The rear end of an air cylinder swings on a 10 mm pin under a gripper's frame plate, and this part holds the pin. The pin's axis is 47 mm below the plate. The cylinder is 46 mm in diameter and pushes with up to 750 N, at no more than 17° to the plate and square to the pin. Two M6 threads in the plate, 20 mm apart in the direction of the push, lie directly above the middle of the pin. The gripper works in dust and takes six double strokes a minute. With two cylinders on each robot, that makes 300 pieces a year.

The pin should be held on both sides of the cylinder, so the part is a U with 48 mm between its legs, 1 mm clear on each side of the barrel.

The push runs along the width of the legs, where a flat bar is stiff. Each leg, 40 × 4 mm, takes 375 N at 47 mm, or 17.6 N m, which is about 17 MPa. The legs are therefore lightly stressed. The base is not: its screws sit midway between the legs, so each leg's 17.6 N m reaches them as a twist in a 40 × 4 mm section. That is 17 600 / (0.312 × 40 × 4²), about 88 MPa in shear or 153 MPa equivalent. S355 yields at 355 MPa and, as rolled, stands some 165 MPa reversed (0.7 × half of its 470 MPa tensile strength). The base holds, with little to spare in a joint that reverses all day, though this sum leaves out the plate's support under the edge that is pressed against it. The base is why the part is of S355 and must not be thinner.

The shop bends it from flat bar with 4 mm inside radii, so only its length has to be cut. The legs run 15 mm past the pin's axis and leave 10 mm of metal below the hole. Both pin holes are reamed in line after bending, because holes made in the flat would not meet exactly. The base has two 6.6 mm holes. Zinc plating protects it where the pin would rub off paint.

The part in OpenSCAD (millimetres):

```openscad
/* Cylinder hanger, drawn upside down: the face that lies against the plate is z = 0, the legs rise along +z, and the push runs along y. */

$fn = 96;
eps = 0.01;

CLEAR_M6 = 6.6;  // ISO 273 clearance hole

BRACKET_T = 4;
PLATE_T = 12;
PIN_D = 10;
FRAME_TOP = -138;
FRAME_Z = FRAME_TOP - PLATE_T;
HANGER_Z = -197;
HANGER_GAP = 48;
HANGER_W = 40;
HANGER_SCREWS = [-10, 10];

half = HANGER_GAP / 2 + BRACKET_T;
pin = FRAME_Z - HANGER_Z;

// Rectangle that stands on y = 0, with its two lower corners rounded.
module trough(width, height, r) {
    hull() {
        for (x = [r - width / 2, width / 2 - r])
            translate([x, r]) circle(r);
        translate([-width / 2, r]) square([width, height - r]);
    }
}

// Section of a bent sheet: width and height are outside sizes, r is the inside radius.
module channel(width, height, t, r) {
    difference() {
        trough(width, height, r + t);
        translate([0, t]) trough(width - 2 * t, height - t + eps, r);
    }
}

difference() {
    rotate([90, 0, 0])
        linear_extrude(HANGER_W, center = true)
            channel(2 * half, pin + 15, BRACKET_T, BRACKET_T);

    for (y = HANGER_SCREWS)
        translate([0, y, -eps])
            cylinder(d = CLEAR_M6, h = BRACKET_T + 2 * eps);

    translate([0, 0, pin])
        rotate([0, 90, 0])
            cylinder(d = PIN_D, h = 2 * half + 2 * eps, center = true);
}
```
